The pump head of a pool robot reverses by swinging half a turn. At each end a finger on the head meets a fixed post, until a paddle lifts the finger over it. Design the post.

Datum: the head's axis, y outward, z from the pool floor, in mm.

- Finger: from y = 116 to 127, with its flat side on x = -0.6 when stopped; it comes from +x. It reaches down to z = 162.5; lifted, its underside is at z = 171.4.
- A 19 mm hub on the finger's axis, z = 172, ends at y = 116 and must pass freely.
- Deck pocket: 2.5 deep, 33 wide at y = 94 and 22 at y = 127. The deck there is slightly crowned, and keeps within 0.8 mm of a plane through y = 110.5, z = 146.2 that falls outward at 24.3 degrees; the depth counts from this plane.
- One 2.9 mm screw from below at y = 113, seat at z = 134.2. The seat is the floor of a round well in the pocket, 7.2 mm wide there.
- Load: 0.4 N in work, 20 N if someone forces the head.
- 60,000 a year.

The finger slides over this post at every wall, so I choose acetal for low friction and toughness, injection moulded in one piece with its foot.

The blade's top is at z = 170. That gives 7.5 mm of overlap with the resting finger and 1.4 mm of clearance under the lifted one. Its inner edge leans outward, so the hub passes. Edges rounded to 1.4 mm let a half-lifted finger ride over instead of catching.

Above its sloping toe, the blade is 3.4 mm thick and about 16 mm deep. Forced by hand it sees roughly 20 × 17 / 31 mm³ = 11 MPa, well within acetal's strength. A gusset stands behind it, on the side away from the finger, and 3 mm blends ease the root.

The foot fills the tapered pocket, so the pocket takes the twisting and one screw is enough. Its top is flat and the deck crowned, so it lies about 0.5 mm deep in the middle and stands up to 0.8 mm proud at the corners. That screw bites into a boss under the foot, out of sight.

The model, in FreeCAD:

```python
"""Stop post. The paddle's finger stands against it, and so the head against the jet's torque."""

import math
import FreeCAD as App
import Part
from FreeCAD import Vector

DRAFT = 1
RIB_DRAFT = 0.6
PILOT_D = 2.3
BOSS_D = 6.6
SHORT = 9.5
LUG = 2.5
PILOT_DEPTH = SHORT - LUG + 0.8
POST_FOOT, POST_Y, POST_Z, POST_TILT, POST_SCREW_Y = [(-16.5, 94), (16.5, 94), (11, 127), (-11, 127)], 110.5, 146.2, 24.3, 113
POST_BLADE = [(98, 149, 0), (126.5, 136.5, 0), (134.5, 160, 12), (133, 170, 6), (119.2, 170, 3), (116, 152.5, 6)]
POST_SEAT_Z, POST_EDGE, POST_BLEND = POST_Z - 12, 1.4, 3
POST_X, POST_T, POST_GUSSET = -2.3, 3.8, [(-2, 136, 0), (-2, 166, 0), (-3, 166, 0), (-6, 149, 8), (-10.5, 141, 0), (-10.5, 136, 0)]

XY = App.Placement()
XZ = App.Placement(Vector(0, 0, 0), App.Rotation(Vector(1, 0, 0), 90))
YZ = App.Placement(Vector(0, 0, 0), App.Rotation(Vector(1, 1, 1), 120))


def tan(angle):
    return math.tan(math.radians(angle))


def shifted(plane, x, y, z):
    """The plane, moved along its own axes."""
    return plane * App.Placement(Vector(x, y, z), App.Rotation())


def outline(points, inset=0.0, radius=0.0):
    """A closed outline through corners (x, y) or (x, y, radius), listed anticlockwise and moved inward by inset."""
    bends = []
    for before, here, after in zip(points[-1:] + points[:-1], points, points[1:] + points[:1]):
        at = Vector(here[0], here[1], 0)
        come = (at - Vector(before[0], before[1], 0)).normalize()
        go = (Vector(after[0], after[1], 0) - at).normalize()
        turn = math.atan2(come.cross(go).z, come.dot(go))
        left = Vector(-come.y - go.y, come.x + go.x, 0).normalize()
        at = at + left * (inset / math.cos(turn / 2))
        r = here[2] if len(here) > 2 else radius
        r = r and max(r - math.copysign(1, turn) * inset, 0.3)
        reach, rise = r * abs(math.tan(turn / 2)), math.copysign(r / math.cos(turn / 2) - r, turn)
        bends.append((at - come * reach, at + left * rise, at + go * reach, r))
    edges = []
    for (start, middle, end, r), following in zip(bends, bends[1:] + bends[:1]):
        if r:
            edges.append(Part.Arc(start, middle, end).toShape())
        edges.append(Part.LineSegment(end, following[0]).toShape())
    return Part.Wire(edges)


def oblong(length, width, x=0.0, y=0.0):
    return [(x + i * length / 2, y + j * width / 2) for i, j in ((-1, -1), (1, -1), (1, 1), (-1, 1))]


def block(points, z0, z1, draft=DRAFT, inset=0.0, radius=0.0, plane=XY):
    """The outline at z0, drawn up or down to z1; it narrows on the way by the draft."""
    ends = ((z0, inset), (z1, inset + abs(z1 - z0) * tan(draft)))
    wires = [outline(points, k, radius).transformed(shifted(plane, 0, 0, z).toMatrix()) for z, k in ends]
    return Part.makeLoft(wires, True, True)


def across(points, y0, y1, draft=0, inset=0.0, radius=0.0):
    """An outline in x and z, drawn from y0 to y1."""
    return block(points, -y0, -y1, draft, inset, radius, XZ)


def lengthwise(points, x0, x1, draft=0, inset=0.0, radius=0.0):
    """An outline in y and z, drawn from x0 to x1."""
    return block(points, x0, x1, draft, inset, radius, YZ)


def peg(x, y, z0, z1, d, draft=RIB_DRAFT):
    """A cone that has the diameter d at z0 and narrows by the draft on the way up to z1."""
    return Part.makeCone(d / 2, d / 2 - (z1 - z0) * tan(draft), z1 - z0, Vector(x, y, z0))


def boss(x, y, end, root, d=BOSS_D):
    """A boss of the diameter d at its free end."""
    return peg(x, y, end, root, d, -RIB_DRAFT)


def under(plane, by=0.0):
    """All that lies more than a distance under a plane."""
    return Part.makeBox(800, 800, 400, Vector(-400, -400, -400)).transformed(shifted(plane, 0, 0, -by).toMatrix())


POST_PLANE = App.Placement(Vector(0, POST_Y, POST_Z), App.Rotation(Vector(1, 0, 0), -POST_TILT))


def coves(half, r):
    """The section of the blends on both sides of a blade's root."""
    side = [(half + r + 0.3, -0.8, 0), (half + r + 0.3, -0.1, 0), (half, -0.1, r), (half - 0.1, r + 0.3, 0)]
    return side + [(-x, z, k) for x, z, k in side[::-1]]


low = shifted(POST_PLANE, 0, 0, -LUG + 0.1)
blade = lengthwise(POST_BLADE, -10, 5).common(block(oblong(POST_T, 100, POST_X, POST_Y), 135, 175, RIB_DRAFT))
# the rim of the blade's two sides, above the foot
rim = [e for e in blade.Edges
       if e.CenterOfMass.z > POST_Z and e.CenterOfMass.y > POST_Y and e.BoundBox.XLength < POST_T / 2]
root = across(coves(POST_T / 2 - 0.3, POST_BLEND), -10, 22).transformed(shifted(POST_PLANE, POST_X, 0, 0).toMatrix())

post = block(POST_FOOT, 125, 165, 0, 0.3, 1.5).common(under(POST_PLANE))
post = post.fuse(blade.makeFillet(POST_EDGE, rim)).removeSplitter()
root = root.common(lengthwise(POST_BLADE, -10, 5, inset=0.2)).common(block(POST_FOOT, 125, 165, 0, 0.3, 1.5))
post = post.fuse(root).removeSplitter()
gusset = across(POST_GUSSET, 118, 128).common(block(oblong(60, 3.2, 0, 123), 135, 170, RIB_DRAFT))
post = post.fuse(gusset).removeSplitter()
post = post.cut(under(low))
post = post.fuse(boss(0, POST_SCREW_Y, POST_SEAT_Z, 150).common(under(POST_PLANE, 1))).removeSplitter()
post = post.cut(peg(0, POST_SCREW_Y, POST_SEAT_Z - 0.1, POST_SEAT_Z + PILOT_DEPTH + 0.5, PILOT_D))

result = post
Part.show(result)
```
